- Work surface round the loading chamber of a wafer dryer. Operators lean on it and may spill alcohol, which must not reach the heater below or run into the chamber.
- Datum: x from the machine's middle, y back from the shroud's front, z from the floor; mm.
- It lies on the shroud's flat top, z 930, x ±252, y 0 to 456. That has an opening of 428 × 378 about (0, 231), and M4 screw points at (±225, 31) and (±225, 431).
- Chamber: Ø241 at (-51, 231), sealing face at z 933. It runs from cold to hot.
- Four posts with M6 threads end at z 930, on a 274 circle round the chamber, at 0°, 90°, 180° and 270°.
- A rubber ring, 258 outside and 240 inside, lies under the plate round the chamber.
- Four valve necks, M14, come up at (180, 130), (180, 234), (180, 338) and (-190, 338).
- 40 a year.

Spilt alcohol decides most of this plate. It is 2 mm thick, so its top lies at z 932, 1 mm below the chamber's sealing face, and a puddle less than 1 mm deep doesn't run into the bore. The hole round the chamber is 244 mm. Its 1.5 mm gap keeps the aluminium off hot or cold steel, and the rubber ring underneath closes it.

The plate measures 468 × 418 mm and overlaps the shroud's opening by 20 mm on every side. That hides the cut edge and leaves room for a 4.5 mm screw hole at each corner. The large hole takes away the plate's middle, so corner screws alone would let its rim sag under a leaning hand. Four 6.6 mm holes fix the rim to the posts.

The valve necks pass through 14.5 mm holes, close enough to set each knob's place.

I chose 5052 because it doesn't rust where tools or a lid scratch the paint. The plate is flat, so laser cutting finishes its shape, and forty a year need no tooling.

CAD program (build123d, mm):

```python
"""Deck plate. x and y are the machine's; z = 0 is the plate's underside, 930 above the floor."""

from build123d import *

M3, M4, M5, M6, M8, M16 = (3, 0.5), (4, 0.7), (5, 0.8), (6, 1), (8, 1.25), (16, 2)
M14_FINE = (14, 1)
M20_FINE = (20, 1)
M22_FINE = (22, 1.5)
CLEAR = {M3: 3.4, M4: 4.5, M5: 5.5, M6: 6.6, M8: 9, M16: 17, M14_FINE: 14.5, M20_FINE: 20.5, M22_FINE: 22.3}
DECK_Z = 930
PLATE_W, PLATE_T, PLATE_R, PLATE_SCREW_IN = 468, 2, 3, 9
DECK_PLATE_Y = (22, 440)
DECK_TOP = DECK_Z + PLATE_T
CHAMBER_X, CHAMBER_Y, CHAMBER_TOP = -51, 231, DECK_TOP + 1
CHAMBER_D = 241
DECK_GAP = 1.5
DECK_POST_CIRCLE = 274
KNOB_X, KNOB_Y, KNOB_PITCH, SLOW_KNOB_X = 180, 130, 104, -190
STATIONS = {"bleed": (KNOB_X, KNOB_Y), "purge": (KNOB_X, KNOB_Y + KNOB_PITCH),
            "fill": (KNOB_X, KNOB_Y + 2 * KNOB_PITCH), "slow fill": (SLOW_KNOB_X, KNOB_Y + 2 * KNOB_PITCH)}
LOW, CUT = (Align.CENTER, Align.CENTER, Align.MIN), Mode.SUBTRACT
RIGHT = (1, 0, 0)
LEFT = (-1, 0, 0)
BACK = (0, 1, 0)
UP = (0, 0, 1)
HERE = Location()


def aim(at, way, x=None):
    return Location(Plane(at, x or (BACK if way in (LEFT, RIGHT) else RIGHT), way))


def ring_of(count, circle, start=0, z=0, way=UP):
    return [Rot(0, 0, start + k * 360 / count) * aim((circle / 2, 0, z), way) for k in range(count)]


def corners(dx, dy, z=0, way=UP):
    return [aim((sx * dx / 2, sy * dy / 2, z), way) for sy in (-1, 1) for sx in (-1, 1)]


def out(at, z):
    return at * Pos(0, 0, z)


def plate_screws(span, z):
    return [Pos(0, sum(span) / 2) * at for at in corners(PLATE_W - 2 * PLATE_SCREW_IN, span[1] - span[0] - 2 * PLATE_SCREW_IN, z)]


CHAMBER = Pos(CHAMBER_X, CHAMBER_Y, CHAMBER_TOP)


def rod(d, z0, z1, *places, mode=Mode.ADD):
    with Locations(*[out(at, z0) for at in places or [HERE]]):
        Cylinder(d / 2, z1 - z0, align=LOW, mode=mode)


def bore(d, z0, z1, *places):
    rod(d, z0, z1, *places, mode=CUT)


def rounded(length, width, r, z0, z1, at=HERE, mode=Mode.ADD):
    with BuildSketch(Plane(out(at, z0))) as section:
        RectangleRounded(length, width, r)
    extrude(section.sketch, z1 - z0, mode=mode)


def through(d, *spots):
    """Holes through a flat plate, at the x and y of each place."""
    bore(d, -20, 20, *[Pos(at.position.X, at.position.Y) for at in spots])


def white_plate(span):
    rounded(PLATE_W, span[1] - span[0], PLATE_R, 0, PLATE_T, Pos(0, sum(span) / 2))
    through(CLEAR[M4], *plate_screws(span, 0))


with BuildPart() as plate:
    white_plate(DECK_PLATE_Y)
    through(CHAMBER_D + 2 * DECK_GAP, CHAMBER)
    through(CLEAR[M6], *[CHAMBER * at for at in ring_of(4, DECK_POST_CIRCLE)])
    through(CLEAR[M14_FINE], *[Pos(*at) for at in STATIONS.values()])

result = plate.part
```
